At the tip of a trench cutter's boom the digging chain turns round a wheel. One part on each side of the boom holds the wheel's axle and lets the chain be tightened.

Distances are from the boom's pivot, along its centreline.
- Axle: ends of 34 mm diameter, at 2,520 with a new chain.
- Boom wall: flat, with four M16 threads at 1,980 and 2,130, each 60 above and below the centreline.
- A jack screw on the centreline pushes outward on this part's inner end. That end must stand at 1,860.
- Travel: 15 back to fit the chain, and 80 out. A 140 mm link is taken out after 70.
- The chain's plates pass 265 from the centreline.
- Load: up to 22 kN on each side toward the pivot.
- Abrasive soil and sea water.
- Yearly need: four.

Tightening moves the whole wheel, so the plate slides on the boom and is clamped where it stops. Four slots, 17.5 mm wide with 95 mm between end centres, give the 15 and 80 mm of travel. The bolts stand 150 mm apart along the boom, which leaves 37.5 mm of metal between neighbouring slots.

The plate is 20 mm S355, laser-cut. Its axle hole is bored to 34 mm, because a cut edge would seat the axle poorly. Four 6.8 mm holes round the axle screw the plate down for that. The axle bears with 22,000/(34 × 20) = 32 MPa.

The inner end is a straight edge 200 mm high between rounded corners, square to the jack screw, which takes the chain's pull so that the bolts needn't hold it by friction alone. The outer end is rounded to 165 mm about the axle, well inside the passing chain.

CAD program (CadQuery, mm):

```python
"""Nose plate."""

from math import acos, atan2, cos, degrees, dist, pi, radians, sin
import cadquery as cq

CLEAR = {3: 3.4, 4: 4.5, 5: 5.5, 6: 6.6, 8: 9, 10: 11, 12: 13.5, 16: 17.5, 24: 26}
AXLE_STUB = 34
FIXTURE_HOLE = 6.8  # wide plates are screwed down by these to be bored
LINK_PITCH = 140
CUTTER_LINKS, CUTTER_TEETH, NOSE_TEETH = 46, 9, 11
NOSE_PLATE_T, NOSE_HEEL, NOSE_BOLTS = 20, 1860, [(x, y) for x in (-2130, -1980) for y in (-60, 60)]
TAKE_UP = (15, 80)  # back from a new chain, and out: a link comes out after 70


def polar(r, angle, centre=(0, 0)):
    return centre[0] + r * cos(radians(angle)), centre[1] + r * sin(radians(angle))


def corners(size, inset):
    return [(i * (size[0] / 2 - inset), j * (size[1] / 2 - inset)) for i in (-1, 1) for j in (-1, 1)]


def wraps(circles):
    """Where a band laid anticlockwise round circles (x, y, r) meets each, and its sweep there. A negative r is hollow."""
    leave = [degrees(atan2(b[1] - a[1], b[0] - a[0]) - acos((a[2] - b[2]) / dist(a[:2], b[:2])))
             for a, b in zip(circles, circles[1:] + circles[:1])]
    return [(c, leave[i - 1], (leave[i] - leave[i - 1]) % 360 - 360 * (c[2] < 0)) for i, c in enumerate(circles)]


def root(f, low, high):
    """Where the rising function f passes zero."""
    for _ in range(36):
        middle = (low + high) / 2
        low, high = (middle, high) if f(middle) < 0 else (low, middle)
    return low


def chain_pins(wheels, links):
    """The pins of a chain laid round pitch circles, and by how much it falls short of closing."""
    path = [polar(c[2], start + sweep * k / 90, c) for c, start, sweep in wraps(wheels) for k in range(91)]
    path = path[90:] + path + path[:92]
    pins, k, behind = [path[0]], 1, path[0]
    while len(pins) <= links:
        while dist(path[k], pins[-1]) < LINK_PITCH:
            behind, k = path[k], k + 1
        on = lambda t: tuple(a + t * (b - a) for a, b in zip(behind, path[k]))
        behind = on(root(lambda t: dist(on(t), pins[-1]) - LINK_PITCH, 0, 1))
        pins.append(behind)
    return pins[:-1], pins[0][0] - pins[-1][0]


def pitch_radius(teeth):
    return LINK_PITCH / 2 / sin(pi / teeth)


CUTTER_R, NOSE_R = (pitch_radius(n) for n in (CUTTER_TEETH, NOSE_TEETH))


def cutter_wheels(nose):
    return [(-nose, 0, NOSE_R), (0, 0, CUTTER_R)]


NOSE = root(lambda y: chain_pins(cutter_wheels(y), CUTTER_LINKS)[1], 2450, 2600)


def band(*circles):
    """The outline of a band round circles (x, y, r)."""
    arcs = wraps(list(circles))
    first, start, _ = arcs[0]
    edge = cq.Workplane("XY").moveTo(*polar(first[2], start, first))
    for (c, start, sweep), (after, meet, _) in zip(arcs, arcs[1:] + arcs[:1]):
        edge = (
            edge.threePointArc(polar(c[2], start + sweep / 2, c), polar(c[2], start + sweep, c))
            .lineTo(*polar(after[2], meet, after))
        )
    return edge.close()


plate = (
    band((-NOSE, 0, 165), (-NOSE_HEEL - 20, -100, 20), (-NOSE_HEEL - 20, 100, 20))
    .pushPoints([(-NOSE, 0)])
    .circle(AXLE_STUB / 2)
    .pushPoints([(x - NOSE, y) for x, y in corners((160, 160), 0)])
    .circle(FIXTURE_HOLE / 2)
    .pushPoints([(x + (TAKE_UP[1] - TAKE_UP[0]) / 2, y) for x, y in NOSE_BOLTS])
    .slot2D(sum(TAKE_UP) + CLEAR[16], CLEAR[16])
    .extrude(NOSE_PLATE_T / 2, both=True)
)

result = plate
```
